- Job: cylinder and mounting base of a pneumatic gripper.
- Datum: middle of the lower joint face; X along the body, Y to the rear, Z up, mm.
- Piston: oval, seal and guide strip made for a 38 × 23 bore turned −6°. Its top stops at Z 22.5 after 10 of stroke. The seal's middle runs from Z 5.7 to 15.7; the strip's top edge reaches 20.35.
- Steel housing below, 64 × 35: M5 threads at (−20.5, −10), (20.5, 10); 3 mm dowels, 3.5 proud, at (20.5, −10), (−20.5, 13). Its seal also encloses a spot at (−20.3, 5.5).
- Machine plate above: M5 with 8 mm sleeves at X ±26. It may also supply air directly.
- M5 fittings, all on the right end.
- Round 4 mm switches at the front; a magnet passes X 9.2, Z 7.2.
- 2 to 8 bar, 5 to 90 °C; height 25.5; weight counts.
- Quantity: 1,500 yearly.

Weight and 8 bar point to aluminium 7075, milled from bar in four set-ups. Hard anodising gives the seal a wear surface, and the bore is polished afterwards.

At 25.5 mm high, the block keeps a 3 mm floor over the bore: 0.8 × 23² / (2 × 3²) = 24 MPa. The closing air enters at Z 20.4, beside the piston's crown. The opening air enters at Z 2.6, in a mouth 0.5 mm wider all round. The seal therefore passes that hole untouched at assembly, and a 20° lead-in then squeezes it.

Two 4.1 mm slots cross at the magnet's path and leave about 2 mm of wall to the bore, and 1.6 mm at its wider mouth. One dowel hole is a slot pointing at the other dowel, because steel and aluminium expand differently.

M3 ports in the top face allow direct air. One reaches the rod side through a riser at (−20.3, 5.5) and a notch in the joint face.

CAD program (build123d, mm):

```python
"""Cylinder block. Origin in the middle of the joint face."""

import math
from build123d import *

LENGTH, WIDTH = 64, 35
BLOCK_H = 25.5
CORNER = 1  # chamfer of the upright corners
EDGE = 0.3  # chamfer of the other edges and of the holes' mouths
LEAD_ANGLE = 20  # of the lead-ins that seals pass
LEAD_SLOPE = math.tan(math.radians(LEAD_ANGLE))
M2, M3, M4, M5 = 2, 3, 4, 5
TAP_DRILL = {M2: 1.6, M3: 2.5, M4: 3.3, M5: 4.2}
CLEARANCE = {M4: 4.5, M5: 5.5}
SINK = 0.1  # a thread's mouth is countersunk this far past its major diameter
DRILL_POINT = 118
MOUNT_X = 26
SLEEVE_D, SLEEVE_DEEP = 8, 3  # H7 seat of an 8 mm centring sleeve
MOUNT_THREAD, MOUNT_DRILL = 11, 13  # depths of the M5 mounting threads
MOUNTS = [(-MOUNT_X, 0), (MOUNT_X, 0)]
SCREW_X, SCREW_Y = 20.5, 10
SCREWS = [(-SCREW_X, -SCREW_Y), (SCREW_X, SCREW_Y)]
SCREW_SEAT_D, SCREW_SEAT_DEEP = 9, 6.3
DOWEL_Y = 13
DOWELS = [(SCREW_X, -SCREW_Y), (-SCREW_X, DOWEL_Y)]  # offset, so that the block goes on one way only
DOWEL_PILOT, DOWEL_REAM, DOWEL_DRILL = 2.8, 4.5, 5.2
DOWEL_LOOSE = 3.02
DOWEL_SLOT_L, DOWEL_SLOT_W = 3.6, 3.04  # the block's second hole is a slot, since the housing grows in the quench
DOWEL_LINE = math.degrees(math.atan2(DOWELS[1][1] - DOWELS[0][1], DOWELS[1][0] - DOWELS[0][0]))  # the slot points at the other dowel
BORE_L, BORE_W, BORE_DEEP, BORE_SKEW, BORE_FLOOR_R = 38, 23, 22.5, -6, 0.5
MOUTH_OUT, MOUTH_DEEP = 0.5, 3.3  # the bore's mouth is wider, so that the piston's seal passes the air ways untouched
BORE_ENDS = [(way * (BORE_L - BORE_W) / 2 * math.cos(math.radians(BORE_SKEW)), way * (BORE_L - BORE_W) / 2 * math.sin(math.radians(BORE_SKEW))) for way in (-1, 1)]
CLOSE_PORT, OPEN_PORT = (-11.5, 19.7), (3.5, 3.6)  # y, z of the M5 air ports
PORT_THREAD, PORT_DRILL = 5, 6.3
PORT_SINK = 0.3
CLOSE_AIR_D, CLOSE_AIR_Z, CLOSE_AIR_DEEP = 2.5, 20.4, 22.5  # opens above the guide strip
OPEN_AIR_D, OPEN_AIR_Z, OPEN_AIR_DEEP = 2, 2.6, 15  # opens into the bore's mouth
CLOSE_DIRECT, OPEN_DIRECT = (25, -12), (-20.3, 5.5)  # M3 ports for air through the mounting face
DIRECT_THREAD, DIRECT_DRILL = 3.8, 4.8
RISER_D = 2  # leads the direct opening port down beside the bore
NOTCH_W = 2.5  # joins the riser to the rod side
SLOT_D, SLOT_UNDER = 4.1, 1.15  # the axis lies this far under the front face
SLOT_Y = -WIDTH / 2 + SLOT_UNDER
SLOT_X, SLOT_Z = 9.2, 7.2


def facing(origin, way):
    """The plane at origin whose normal is way; its x lies along the piece's X, or along Y on an end face."""
    return Plane(origin, x_dir=(0, 1, 0) if way[0] else (1, 0, 0), z_dir=way)


def point_length(d):
    return d / 2 / math.tan(math.radians(DRILL_POINT / 2))


def bored(steps, mouth=0.0, pointed=True):
    """A hole's room, down from z = 0: steps of (diameter, depth), a chamfered mouth and the drill's point."""
    (first, _), (last, deepest) = steps[0], steps[-1]
    outline, top = [(0, 0), (first / 2 + mouth, 0)] if mouth else [(0, 0)], mouth
    for d, deep in steps:
        outline += [(d / 2, -top), (d / 2, -deep)]
        top = deep
    outline.append((0, -deepest - pointed * point_length(last)))
    with BuildPart(mode=Mode.PRIVATE) as room:
        with BuildSketch(Plane.XZ):
            Polygon(*outline, align=None)
        revolve(axis=Axis.Z)
    return room.part


def holes(places, way, steps, mouth=0.0, pointed=True):
    """Cuts that hole at each place, into the face that looks along way."""
    room = bored(steps, mouth, pointed)
    with Locations(*[facing(place, way).location for place in places]):
        add(room, mode=Mode.SUBTRACT)


def oval(inside=0.0, mode=Mode.ADD):
    """The bore's outline, or one that lies so far inside it."""
    return SlotOverall(BORE_L - 2 * inside, BORE_W - 2 * inside, rotation=BORE_SKEW, mode=mode)


def body_outline():
    with BuildSketch(mode=Mode.PRIVATE) as outline:
        Rectangle(LENGTH, WIDTH)
        chamfer(outline.vertices(), CORNER)
    return outline.sketch


up, down, right, left = (0, 0, 1), (0, 0, -1), (1, 0, 0), (-1, 0, 0)
with BuildPart() as bore:
    with BuildSketch():
        oval()
    extrude(amount=BORE_DEEP)
    fillet(bore.edges().group_by(Axis.Z)[-1], BORE_FLOOR_R)

with BuildPart() as block:
    extrude(body_outline(), amount=BLOCK_H)
    chamfer(block.edges().group_by(Axis.Z)[0] + block.edges().group_by(Axis.Z)[-1], EDGE)

    # oval bore, with a wider mouth and a lead-in for the piston's seal
    add(bore.part, mode=Mode.SUBTRACT)
    with BuildSketch():
        oval(-MOUTH_OUT)
    extrude(amount=MOUTH_DEEP, mode=Mode.SUBTRACT)
    with BuildSketch(Plane.XY.offset(MOUTH_DEEP)):
        oval(-MOUTH_OUT)
    extrude(amount=2 * MOUTH_OUT / LEAD_SLOPE, taper=LEAD_ANGLE, mode=Mode.SUBTRACT)

    # housing screws, dowels and the mounting holes of the base
    holes([(x, y, BLOCK_H) for x, y in SCREWS], up, [(SCREW_SEAT_D, SCREW_SEAT_DEEP), (CLEARANCE[M5], BLOCK_H)], EDGE)
    holes([(x, y, 0) for x, y in DOWELS], down, [(DOWEL_LOOSE, DOWEL_REAM), (DOWEL_PILOT, DOWEL_DRILL)], EDGE)
    for mouth, deep, taper in ((0, DOWEL_REAM, 0), (EDGE, EDGE, 45)):
        with BuildSketch():
            with Locations(DOWELS[1]):
                SlotOverall(DOWEL_SLOT_L + 2 * mouth, DOWEL_SLOT_W + 2 * mouth, rotation=DOWEL_LINE)
        extrude(amount=deep, taper=taper, mode=Mode.SUBTRACT)
    holes([(x, y, BLOCK_H) for x, y in MOUNTS], up, [(SLEEVE_D, SLEEVE_DEEP), (M5, MOUNT_THREAD), (TAP_DRILL[M5], MOUNT_DRILL)], EDGE)

    # M5 air ports and their ways to both sides of the piston
    holes([(LENGTH / 2, *port) for port in (CLOSE_PORT, OPEN_PORT)], right, [(M5, PORT_THREAD), (TAP_DRILL[M5], PORT_DRILL)], PORT_SINK, pointed=False)
    holes([(LENGTH / 2, CLOSE_PORT[0], CLOSE_AIR_Z)], right, [(CLOSE_AIR_D, CLOSE_AIR_DEEP)])
    holes([(LENGTH / 2, OPEN_PORT[0], OPEN_AIR_Z)], right, [(OPEN_AIR_D, OPEN_AIR_DEEP)])

    # M3 direct ports in the base
    holes([(*CLOSE_DIRECT, BLOCK_H)], up, [(M3, DIRECT_THREAD), (TAP_DRILL[M3], BLOCK_H - CLOSE_AIR_Z)], SINK)
    holes([(*OPEN_DIRECT, BLOCK_H)], up, [(M3, DIRECT_THREAD), (TAP_DRILL[M3], DIRECT_DRILL)], SINK)
    holes([(*OPEN_DIRECT, BLOCK_H)], up, [(RISER_D, BLOCK_H)])
    with BuildSketch():
        SlotCenterPoint(BORE_ENDS[0], OPEN_DIRECT, NOTCH_W)
    extrude(amount=MOUTH_DEEP, mode=Mode.SUBTRACT)

    # crossing sensor slots
    holes([(SLOT_X, SLOT_Y, BLOCK_H)], up, [(SLOT_D, BLOCK_H)], EDGE)
    for way in (right, left):
        holes([(way[0] * LENGTH / 2, SLOT_Y, SLOT_Z)], way, [(SLOT_D, LENGTH / 2)], EDGE, pointed=False)

result = block.part
```
